Between a gear motor and a robot's wheel axle a loose intermediate piece carries the torque while it lets the two shafts run slightly out of line, by up to 0.5 mm.

Positions along the axis, in mm from the motor hub's shoulder:

- The steel hub, 18 diameter, has a tenon 4.95 wide that ends at 4.0.
- The motor's shaft, 8 diameter, sticks out to 4.5.
- The axle's tenon, also steel and 4.95 wide, on a 14.8 diameter, starts at 6.8; its shoulder is at 10.8. It stands square to the hub's. Both tenons have 0.4 chamfers along the edges of their tips.
- The bore around everything is 20 as far as 6.0, and at least 24 beyond.

Torque is 0.95 N m for long spells and 6.8 N m for seconds, in both directions, at up to 240 rpm. Grease is applied once, at assembly. The piece is hung on the motor's shaft before the axle goes in. Yearly need: 160.

Both neighbours are steel and slide on this piece under load, so it should be the softer partner that runs well on sparse grease: phosphor bronze. It is cut from 18 mm drawn bar, whose outside stays as it is, then drilled and slotted.

Of the 10.8 mm between the shoulders the disc takes 10, which leaves 0.4 mm of play at each face. Each face has a slot 5 mm wide and 4 mm deep, the two square to each other. They leave a 2 mm web, and each tenon's tip stands 0.4 mm clear of it. Since both slots are alike, the disc goes in either way round.

The bore is 9 mm. It clears the motor's shaft by 0.5 mm all round, which is the offset asked for. A wider one would cut into the tenons' bearing length. That is already tight on the axle's side: from radius 3.7 to 7.0 mm, 6.8 N m gives 78 MPa at the tips with the disc centred, just under the 80 I allow. Pushed against the hub it sees 89, so wear at that peak is to be tested.

The model, in CadQuery:

```python
"""Coupling disc. Floats between hub and axle on two slots that stand square to each other; it goes in either way round.
z = 0 is the face towards the hub, 0.4 mm from the hub's shoulder when the disc is centred; +z points to the axle."""

import cadquery as cq

SEAT_CHAMFER = 0.4
COUPLING_D = 18
TENON_W = 5
TENON_H = 4
DISC_L = 10
DISC_BORE = 9

hub_slot = cq.Workplane("XY").box(TENON_W, 2 * COUPLING_D, TENON_H, centered=(True, True, False))
axle_slot = (
    cq.Workplane("XY", origin=(0, 0, DISC_L - TENON_H))
    .box(2 * COUPLING_D, TENON_W, TENON_H, centered=(True, True, False))
)

disc = (
    cq.Workplane("XY")
    .circle(COUPLING_D / 2)
    .extrude(DISC_L)
    .faces("|Z")
    .edges()
    .chamfer(SEAT_CHAMFER)
    .faces(">Z")
    .workplane()
    .hole(DISC_BORE)
    .cut(hub_slot)
    .cut(axle_slot)
)

result = disc
```
